- Sloping front member of a rover's rocker, from the pivot down to the arm that holds the wheel.
- Datum: the pivot's axis, across the rover. A 25 mm shaft lies on it.
- Two steel hub plates stand 12.7 mm apart and hold the leg between them. They reach 72 mm along it from the pivot.
- The leg's axis meets that of a level box tube, 25.4 high and 12.7 wide, 396 mm ahead of the pivot and 147 mm below it.
- A 16 mm stop pin, 60 mm from the pivot, hits the leg's upper edge at the end of the swing.
- The wheel meets the ground 585 mm ahead of the pivot and 430 below it, 42 outboard of the leg's mid-plane. There it pushes up with 160 N and sideways with 95 N; jolts can double both.
- Every gram counts. Two a year.

The hub plates fix the width at 12.7 mm, so I use box tube of 25.4 × 12.7 with a 1.6 mm wall, deep side upright. It matches the level tube, and both are mitred at half of the 20.4° between them.

Nine 11 mm holes along the middle of the deep sides save about 21 g. They start 100 mm from the pivot, clear of the stop pin and of the hub plates' ends, where the bending is greatest. At that first hole the upward load gives 79 N m and some 120 MPa. The sideways one acts at the ground, 0.6 m away along the leg: 57 N m, and the wheel's 42 mm offset adds 2, so some 230 MPa. Together that is 350 MPa, and double in a jolt. The two loads also twist the leg with 25 N m, some 30 MPa of shear in the whole tube. Structural steel yields at 355, quenched and tempered 42CrMo4 at about 900, so I take that and preheat it for welding. The steel beside the seams still hardens and can crack, so they are tempered afterwards, below the tube's own tempering temperature.

It is sawn, then drilled and deburred in a jig. The upper end stops 17 mm from the pivot's axis, 4.5 clear of the shaft.

The model, in build123d:

```python
"""Front leg. The origin is on the pivot's axis; z runs down along the leg, x points to its upper edge, and y lies across the rover."""

import math
from collections import namedtuple
from build123d import *

T1 = 0.91
T8 = 7.94
CLEAR = {3: 3.4, 4: 4.5, 5: 5.5, 6: 6.6, 8: 9.0}
PIVOT_Z = 430
LEG_W, LEG_H, LEG_WALL, LEG_START = 12.7, 25.4, 1.6, 17
LEG_HOLE, LEG_HOLE_PITCH = 11, 34
KNEE_Y, TOE_Y, HEEL_Y, REAR_SLOPE = -396, -646, 646, 17
DROP_Y = 365
DROP_W = 44
DROP_BOLT = 12
AXLE_Z = 118
UPRIGHT_TOP = 122
HUB_FLANGE = 1.5  # lifts a turning plate off a bearing's outer ring
Slew = namedtuple("Slew", "bore od width race count inner_pcd thread outer_pcd sink")
STEER_RING = Slew(20, 70, 12, 41.5, 6, 28, 3, 57, 3.3)
TOP_PLATE_Z = AXLE_Z + UPRIGHT_TOP
FRONT_MOUNT_Z = TOP_PLATE_Z + T8 + HUB_FLANGE + STEER_RING.width + T1
FRONT_ARM_Z = FRONT_MOUNT_Z + T8 + LEG_H / 2
FRONT_SLOPE = math.degrees(math.atan2(PIVOT_Z - FRONT_ARM_Z, -KNEE_Y))
FRONT_LEG_L = math.hypot(PIVOT_Z - FRONT_ARM_Z, KNEE_Y)
UP = (0, 0, 1)
REAR = (0, 1, 0)
HANG = (Align.CENTER, Align.CENTER, Align.MAX)


def on(at, way=UP, x=None):
    """A place on a face: z points out of the material."""
    return Location(Plane(origin=at, x_dir=x, z_dir=way))


def holes(places, d, depth):
    with Locations(*places):
        Cylinder(d / 2, depth, align=HANG, mode=Mode.SUBTRACT)


def mitre(ends):
    """Saws a length that lies along z at two (z, angle) ends."""
    (z0, a0), (z1, a1) = ends
    split(bisect_by=Plane((0, 0, z0), z_dir=(-math.tan(math.radians(a0)), 0, 1)), keep=Keep.TOP)
    split(bisect_by=Plane((0, 0, z1), z_dir=(-math.tan(math.radians(a1)), 0, 1)), keep=Keep.BOTTOM)


DROP_HOLES = [(DROP_Y + s * DROP_BOLT) for s in (-1, 1)]
rear_cos = math.cos(math.radians(REAR_SLOPE))
Leg = namedtuple("Leg", "ends lightening bolts")
LEGS = {
    "Front leg": Leg([(LEG_START, 0), (FRONT_LEG_L, -FRONT_SLOPE / 2)], [100 + LEG_HOLE_PITCH * k for k in range(9)], []),
    "Front arm": Leg([(0, FRONT_SLOPE / 2), (KNEE_Y - TOE_Y, 0)], [], []),
    "Rear leg": Leg([(LEG_START, 0), ((DROP_Y + DROP_W / 2 - 4) / rear_cos, 0)], [100 + LEG_HOLE_PITCH * k for k in range(8)], [y / rear_cos for y in DROP_HOLES]),
    "Rear arm": Leg([(DROP_Y - DROP_W / 2, 0), (HEEL_Y, 0)], [], DROP_HOLES),
}
name = "Front leg"

leg = LEGS[name]
with BuildPart() as tube:
    with BuildSketch(Plane.XY.offset(leg.ends[0][0] - LEG_H)):
        RectangleRounded(LEG_H, LEG_W, LEG_WALL)
        Rectangle(LEG_H - 2 * LEG_WALL, LEG_W - 2 * LEG_WALL, mode=Mode.SUBTRACT)
    extrude(amount=leg.ends[1][0] - leg.ends[0][0] + 2 * LEG_H)
    mitre(leg.ends)
    for d, row in ((LEG_HOLE, leg.lightening), (CLEAR[5], leg.bolts)):
        for z in row:
            holes([on((0, LEG_W / 2, z), REAR)], d, LEG_W)

result = tube.part
```
